We need a short link in a high-purity nitrogen line at up to 6 bar. It joins two weld tees for 6.35 mm tube with a 4.6 bore, both at the same height.

Datum: the centre of the first tee. Its run is vertical, so its side branch can be turned to any level direction before welding; the branch ends 12 from the centre. The second tee's centre lies 59 to the right and 20 forward. Its run points left-right and ends 12 before its centre. Both joints are made with an orbital head, which needs a straight piece of tube at each end. The smallest bending former for this tube has a middle radius of 12.7.

The line must be as clean and tight as the process gas lines beside it. 200 a year.

Two fixed tees with a 20 mm offset could be joined by a double bend, but the first tee can turn, so one bend is enough. The tube is 316L, 6.35 x 0.9, bent on the 12.7 mm former.

I turn the branch 37 degrees forward. The slanted leg to the bend's corner is then 20 / sin 37 - 12 = 21.2 mm, and the level leg 59 - 12 - 20 / tan 37 = 20.5 mm. The bend takes 4.2 mm from each, which leaves straight ends of 17.0 and 16.2 mm. A right angle would leave a first leg of 8 mm for a bend that needs 12.7. At 20 degrees the slant would run past the second tee's end.

The angle shares the room between the two weld ends. At 30 degrees the level end would be only 9.0 mm long and call for a slim weld head, which would have to be tried. Pressure is no issue: 6 bar makes about 2 MPa in the wall.

The model, in FreeCAD:

```python
"""Purge feed tube.

The origin is the end of the first tee's branch, 12 from that tee's centre; z runs out along the branch, and y is up.
"""

import math
import FreeCAD as App
import Part
from FreeCAD import Vector

QUARTER_TUBE = 6.35
QUARTER_WALL = 0.9
LINE_Y = 285  # depth at which the first tee lies
SIDE_Y, SIDE_OFF = 265, 46  # depth at which the second tee lies, and how far it is to the left of FIRST_STICK
FIRST_STICK = -260
NITROGEN_X = -365
QUARTER_TEE_REACH = 12
QUARTER_BEND = 12.7
FEED_ANGLE = 37  # leaves both weld ends about equally long


def tube_section(tube, wall):
    outer = Part.Face(Part.Wire(Part.makeCircle(tube / 2)))
    inner = Part.Face(Part.Wire(Part.makeCircle(tube / 2 - wall)))
    return outer.cut(inner).Faces[0]


def bent_tube(tube, wall, first, second, radius, angle=90):
    """Along z to the corner at first, then turned by the angle toward x for second."""
    turn = math.radians(angle)
    setback = radius * math.tan(turn / 2)  # from the corner to each end of the bend
    centre = Vector(radius, 0, first - setback)
    axis = Vector(0, 1, 0)

    start = tube_section(tube, wall)
    bend_start = start.translated(Vector(0, 0, first - setback))
    bend_end = bend_start.rotated(centre, axis, angle)

    first_leg = start.extrude(Vector(0, 0, first - setback))
    bend = bend_start.revolve(centre, axis, angle)
    second_leg = bend_end.extrude(Vector(math.sin(turn), 0, math.cos(turn)) * (second - setback))
    return first_leg.fuse(bend).fuse(second_leg).removeSplitter()


turn, offset = math.radians(FEED_ANGLE), LINE_Y - SIDE_Y
slanted = offset / math.sin(turn) - QUARTER_TEE_REACH
level = FIRST_STICK - SIDE_OFF - QUARTER_TEE_REACH - NITROGEN_X - offset / math.tan(turn)

result = bent_tube(QUARTER_TUBE, QUARTER_WALL, slanted, level, QUARTER_BEND, FEED_ANGLE)
Part.show(result)
```
